- A drone's battery rests on this part, which must keep it from shifting and lift out for access to the electronics below.
- Datum: centre of the part's underside, z up.
- Battery: 200 × 90 × 75 mm (y, x, z), 2.65 kg, on 2 mm foam below and at all sides. Two 20 mm straps go round it at y = ±55.
- Below: four pillars with M3 threads at (±49.5, ±84), z = 0.
- Above: a plate whose top face is at z = 44, with a hatch of 112 × 212 mm. M3 threads in it at (±26, ±113) and (±64, ±28.5). Rubber trim on the hatch's long edges, at y = ±38 to ±92, stands 1 mm into the opening on each side.
- On that plate at x = 64 stands a connector with a flange 44 mm long and 12 mm wide, centred on y = 0.
- Thick leads rise past both long sides near y = 0.
- Load at touchdown: 220 N down, 60 N sideways on a slope.
- 500 a year.

The battery needs a floor and four sides, tied to the plate above. One sheet does all of it: 1.5 mm aluminium, laser-cut, with four walls bent up and their tops bent out as flanges. 5052-H32 takes the 1.5 mm inside bends; 6061-T6 would want wider ones.

The walls' inner faces stand 102 and 47 mm from the centre, which is the pack plus 2 mm of foam. The flanges lie on the upper plate at z = 44 and take the sideways push there, so the pillars carry mainly weight. The side flanges are forked to clear the connector.

The floor is 108 mm wide. One of 110 mm would pass the bare 112 mm hatch, but between the rubber trims only 110 mm is left: it would have no clearance there and could drag the trim off when the deck is lifted out. 108 mm gives 1 mm on each side. Bays beside the side walls let the leads rise, and 26 × 5 mm slots take the straps. Three windows in the floor and one in each wall save weight; the walls keep 13 mm of metal beside theirs.

CAD program (build123d, mm):

```python
"""Battery deck."""

from build123d import *

M3_CLEAR = 3.4
HULL_H = 105
TRAY_POSTS = [(x, y) for x in (-49.5, 49.5) for y in (-84, 84)]
PLATE_T = 1.5
INSIDE_R = 4
TRAY_Z = 16
SPACER_L = 45
BATTERY, PAD_T = (90, 200, 75), 2
BATTERY_DECK_W = 108  # passes between the rubber trims of the hatch, 1 clear on each side
STOP_BEND = 1.5
END_STOP, SIDE_STOP = (90, 13, (26, 8)), (67, 19, (28.5, 14))  # width, length of the flange and place of a screw on it
STOP_WINDOW, STOP_PIER, STOP_RELIEF = (7, 21), 13, 2.5  # lower and upper edge of each wall's window, and the metal beside it
STRAP_W, STRAP_T, STRAP_Y = 20, 1.2, 55
BATTERY_DECK_Z = TRAY_Z + PLATE_T + SPACER_L
PLUG = (12, 24, 14)
PLUG_X = 64
PLUG_FLANGE = (44, 2.5)
X, Y, Z = Vector(1, 0, 0), Vector(0, 1, 0), Vector(0, 0, 1)


def grid(x_pitch, y_pitch):
    return [(x * x_pitch / 2, y * y_pitch / 2) for x in (-1, 1) for y in (-1, 1)]


STOP_X_REACH, STOP_Y_REACH = (side / 2 + PAD_T for side in BATTERY[:2])
FLANGE_Z, STOP_TURN = HULL_H + PLATE_T - BATTERY_DECK_Z, PLATE_T + STOP_BEND
STOP_H = FLANGE_Z - STOP_BEND - STOP_TURN  # between the bends
STOPS = [(0, STOP_Y_REACH, END_STOP), (180, STOP_Y_REACH, END_STOP), (90, STOP_X_REACH, SIDE_STOP), (270, STOP_X_REACH, SIDE_STOP)]  # rear, front, left, right


def holes_in_sketch(*patterns):
    for spots, d in patterns:
        with Locations(*spots):
            Circle(d / 2, mode=Mode.SUBTRACT)


def battery_deck_floor():
    """The flat part, between the bends."""
    bay = (BATTERY_DECK_W - 2 * (STOP_X_REACH - STOP_TURN), SIDE_STOP[0] + 2 * STOP_RELIEF)
    with BuildSketch() as floor:
        RectangleRounded(BATTERY_DECK_W, 2 * (STOP_Y_REACH - STOP_BEND - INSIDE_R), 2 * INSIDE_R)
        with GridLocations(BATTERY_DECK_W, 0, 2, 1):  # bays for the leads
            RectangleRounded(*bay, 1, mode=Mode.SUBTRACT)
        fillet(floor.vertices().filter_by(lambda v: abs(v.Y) < STRAP_Y and abs(v.X) > BATTERY_DECK_W / 2 - 1), INSIDE_R)
        Rectangle(END_STOP[0], 2 * (STOP_Y_REACH - STOP_BEND))
        Rectangle(2 * (STOP_X_REACH - STOP_BEND), SIDE_STOP[0])
        with Locations(*grid(BATTERY[0] + STRAP_T, 2 * STRAP_Y)):
            SlotOverall(STRAP_W + 6, 5, rotation=90, mode=Mode.SUBTRACT)
        with GridLocations(0, 60, 1, 3):
            RectangleRounded(58, 48, 2 * INSIDE_R, mode=Mode.SUBTRACT)
        holes_in_sketch((TRAY_POSTS, M3_CLEAR))
    return floor.sketch


def stop_wall(stop):
    """One upright wall, between its bends."""
    low, high = STOP_WINDOW
    with BuildSketch() as wall:
        Rectangle(stop[0], STOP_H, align=(Align.CENTER, Align.MIN))
        with Locations((0, (low + high) / 2)):
            RectangleRounded(stop[0] - 2 * STOP_PIER, high - low, INSIDE_R, mode=Mode.SUBTRACT)
    return wall.sketch


def stop_flange(stop):
    """What lies on the upper deck, from the end of its bend; those at the sides are forked round the battery socket."""
    width, length, (x, y) = stop
    with BuildSketch() as flange:
        Rectangle(width, length, align=(Align.CENTER, Align.MIN))
        if stop == SIDE_STOP:
            with Locations((0, PLUG_X - PLUG[0] / 2 - 1 - STOP_X_REACH - STOP_TURN)):
                RectangleRounded(PLUG_FLANGE[0] + 2, length, 1, align=(Align.CENTER, Align.MIN), mode=Mode.SUBTRACT)
        fillet(flange.vertices().group_by(Axis.Y)[-1], INSIDE_R)
        holes_in_sketch(([(-x, y), (x, y)], M3_CLEAR))
    return flange.sketch


def battery_stop(reach, stop):
    """A wall with its two bends and its flange, on the side of +y."""
    with BuildPart() as wall:
        extrude(Plane.XZ.offset(-reach) * Pos(0, STOP_TURN) * stop_wall(stop), amount=PLATE_T, dir=Y)
        foot, *_, head = wall.faces().sort_by(Axis.Z)
        revolve(foot, Axis((0, reach - STOP_BEND, STOP_TURN), -X), 90)
        revolve(head, Axis((0, reach + STOP_TURN, FLANGE_Z - STOP_BEND), -X), 90)
        extrude(Pos(0, reach + STOP_TURN, FLANGE_Z) * stop_flange(stop), amount=PLATE_T, dir=Z)
    return wall.part


with BuildPart() as deck:
    extrude(battery_deck_floor(), amount=PLATE_T)
    for turn, reach, stop in STOPS:
        with Locations(Rot(0, 0, turn)):
            add(battery_stop(reach, stop))

result = deck.part
```
